- Holds a lift motor, shaft down, at the top of an upright plate.
- Datum: the screw's axis at the motor's mounting face.
- Motor: NEMA 17, 42 mm square, standing on top. Pilot 22 mm, four M3 threads on a 31 mm square.
- Plate: 4.8 mm thick, its back face 28.4 mm from the axis and its front face toward it. Its top edge is 8 mm below the motor's face. Two M4 threads, 26 mm below that face and 13 mm to each side of the axis, take screws from the back.
- The screw pushes or pulls with up to 90 N.
- The screw has to stay parallel to a rail on the plate.
- Two needed a year; damp air.

A shelf for the motor and a face for the plate make an angle, so the bracket is cut from extruded 60 x 60 x 6 mm aluminium angle. The screws come from the back, so the flange hangs behind the plate and the shelf passes over its top edge. That edge is 8 mm down, only 2 mm under the shelf, so the angle has to be the kind with a sharp inside corner.

At 90 N the moment at the M4 screws is about 2.8 N m. The flange is 46 mm wide less two 4.5 mm holes, and at 6 mm thick that is 222 mm³, so 13 MPa. 6063-T6 carries that easily. The thickness is there to keep the screw parallel. Bent 3.04 mm sheet is strong enough, at 47 MPa, but when the screw pushes up with 90 N, a flange of it bends 0.5° above the M4 screws and the shelf another 0.2°, which is 1.3 mm in every 100 mm of screw. The 6 mm angle is nearly eight times as stiff and leaves about 0.1°, or 0.2 mm in every 100 mm.

The M4 screws are 12 mm long, so they fill the plate's threads and stand 1.2 mm out at its front. The motor's M3 screws are 12 mm long too. With a 1 mm washer under each head they go 5 mm into the motor, whose threads are 6 mm deep. 

The shelf is 57 mm deep, just past the motor's outer edge, and the flange is 36 mm high. The pilot hole is 22.6 mm and the screw holes are 3.4 mm, so the motor can be shifted about 0.2 mm to bring the screw in line with its nut before tightening. That doesn't tilt the screw: its lean to or from the plate follows the angle between shelf and flange, and is taken out with shims under the motor. Powder coated.

The model, in CadQuery:

```python
"""Lift bracket, drawn upside down: the motor's face is z = 0, z points down the screw, and the screw's axis is at x = -5.9, y = 0."""

import cadquery as cq

TUBE = 19.05
HALF = TUBE / 2
CLEAR = {2: 2.4, 2.9: 3.4, 3: 3.4, 3.5: 3.5, 4: 4.5, 5: 5.5, 6: 6.6}
MGN12_BLOCK_HEIGHT = 13
NEMA_PILOT = 22
NEMA_PITCH = 31
FRONT_X = -115
BEAM_X = FRONT_X - TUBE
SCREW_X = -185
TRAVERSE_PLATE_X = BEAM_X - HALF - MGN12_BLOCK_HEIGHT
LIFT_DEPTH, LIFT_WIDTH, LIFT_HEIGHT, LIFT_WALL = 57, 46, 36, 6  # extruded angle with a sharp inside corner; its wall keeps the screw parallel to the rail
LIFT_BRACKET_X = TRAVERSE_PLATE_X + LIFT_WALL - LIFT_DEPTH / 2
LIFT_BRACKET_SCREWS = [(y, 26) for y in (-13, 13)]

x, end, side = SCREW_X - LIFT_BRACKET_X, LIFT_DEPTH / 2, LIFT_WIDTH / 2

result = (
    cq.Workplane("XZ")
    .polyline([
        (-end, 0),
        (end, 0),
        (end, LIFT_HEIGHT),  # flange
        (end - LIFT_WALL, LIFT_HEIGHT),
        (end - LIFT_WALL, LIFT_WALL),
        (-end, LIFT_WALL),  # shelf
    ])
    .close()
    .extrude(side, both=True)
    # NEMA 17
    .copyWorkplane(cq.Workplane("XY", origin=(x, 0, 0)))
    .circle((NEMA_PILOT + 0.6) / 2)
    .cutBlind(LIFT_WALL)
    .rarray(NEMA_PITCH, NEMA_PITCH, 2, 2)
    .circle(CLEAR[3] / 2)
    .cutBlind(LIFT_WALL)
    # screws through the flange
    .copyWorkplane(cq.Workplane("YZ", origin=(end, 0, 0)))
    .pushPoints(LIFT_BRACKET_SCREWS)
    .circle(CLEAR[4] / 2)
    .cutBlind(-LIFT_WALL)
)
```
